A gripper hangs by its M33 × 2 aluminium neck in an 8 mm bracket plate bored 33.5 mm. One nut above the plate and one below clamp it and set its height. Design that nut; both are the same, so we need 1,000 a year.

The neck's thread is about 35 mm long, and the two nuts and the plate must share it with at least 5 mm left for adjustment. If the gripper is knocked sideways, 44 N m tries to tip it in the plate. The fitters' kit holds a 41 mm spanner. The area is washed with warm water and mild detergent, and the nuts are undone whenever a gripper is moved.

Two nuts and the plate use 9 + 9 + 8 = 26 mm of the 35 mm thread, which leaves 9 mm for adjustment. Each nut is four and a half pitches thick. The thread chamfers take 1.3 mm at each end, which leaves 6.4 mm, or 3.2 full turns.

Hexagon bar 41 mm across flats already fits the spanner, so only facing, chamfering, boring and threading remain. Free-cutting steel breaks its chips well in that work, and zinc plating protects it in the wash.

Tipping about the rim of the 40.5 mm face, 44 N m needs some 2,200 N of clamping. The ring from the 33.6 mm mouth to that rim is about 400 mm², so it bears 5.5 N/mm². Both ends have the same 25° corner chamfer and thread chamfer. The nut can go on either way up.

CAD program (build123d, mm):

```python
"""Lock nut."""

from math import radians, tan
from build123d import *

NECK_PITCH = 2
NECK_CORE = 31
THREAD_ANGLE = 60
OVERCUT = 0.1  # the groove's section ends just outside the crest
NUT_AF = 41
NUT_CORNER_D = 46.8
NUT_T = 9
NUT_FACE_D, NUT_MOUTH_D, NUT_CHAMFER_ANGLE = 40.5, 33.6, 25
NUT_ROOT_D, NUT_ROOT_W = 33.1, 0.3  # ISO 965 6H: pitch diameter 31.89


def rim(builder, d, z):
    """The round edge of diameter d at height z."""
    return [e for e in builder.edges().filter_by(GeomType.CIRCLE)
            if abs(2 * e.radius - d) < 1e-3 and (e.arc_center - Vector(0, 0, z)).length < 1e-3]


def thread_turn(root_d, root_w, crest_d):
    """One turn of the groove of the M33 x 2 mounting thread, on the neck or in a nut."""
    root = root_d / 2
    crest = crest_d / 2 + (OVERCUT if crest_d > root_d else -OVERCUT)
    mouth = root_w / 2 + abs(crest - root) * tan(radians(THREAD_ANGLE / 2))
    with BuildPart() as groove:
        with BuildLine() as path:
            Helix(NECK_PITCH, NECK_PITCH, root)
        with BuildSketch(Plane.XZ):
            corners = [(root, -root_w / 2), (crest, -mouth), (crest, mouth), (root, root_w / 2)]
            Polygon(*(corners if crest > root else corners[::-1]), align=None)
        sweep(path=path.line, is_frenet=True)
    return groove.part


def turned_lock_nut():
    drop = (NUT_CORNER_D - NUT_FACE_D) / 2 * tan(radians(NUT_CHAMFER_ANGLE))
    with BuildPart() as nut:
        with BuildSketch(Plane.XZ):
            Polygon((NECK_CORE / 2, 0), (NUT_FACE_D / 2, 0), (NUT_CORNER_D / 2, drop), (NUT_CORNER_D / 2, NUT_T - drop),
                    (NUT_FACE_D / 2, NUT_T), (NECK_CORE / 2, NUT_T), align=None)
        revolve(axis=Axis.Z)
        chamfer(rim(nut, NECK_CORE, 0) + rim(nut, NECK_CORE, NUT_T), (NUT_MOUTH_D - NECK_CORE) / 2)
    return nut.part


with BuildPart() as nut:
    with BuildSketch():
        RegularPolygon(NUT_AF / 2, 6, major_radius=False)
    extrude(amount=NUT_T)
    add(turned_lock_nut(), mode=Mode.INTERSECT)
    groove = thread_turn(NUT_ROOT_D, NUT_ROOT_W, NECK_CORE)
    for turn in range(NUT_T // NECK_PITCH + 2):
        with Locations((0, 0, (turn - 1 / 2) * NECK_PITCH)):
            add(groove, mode=Mode.SUBTRACT)

result = nut.part
```
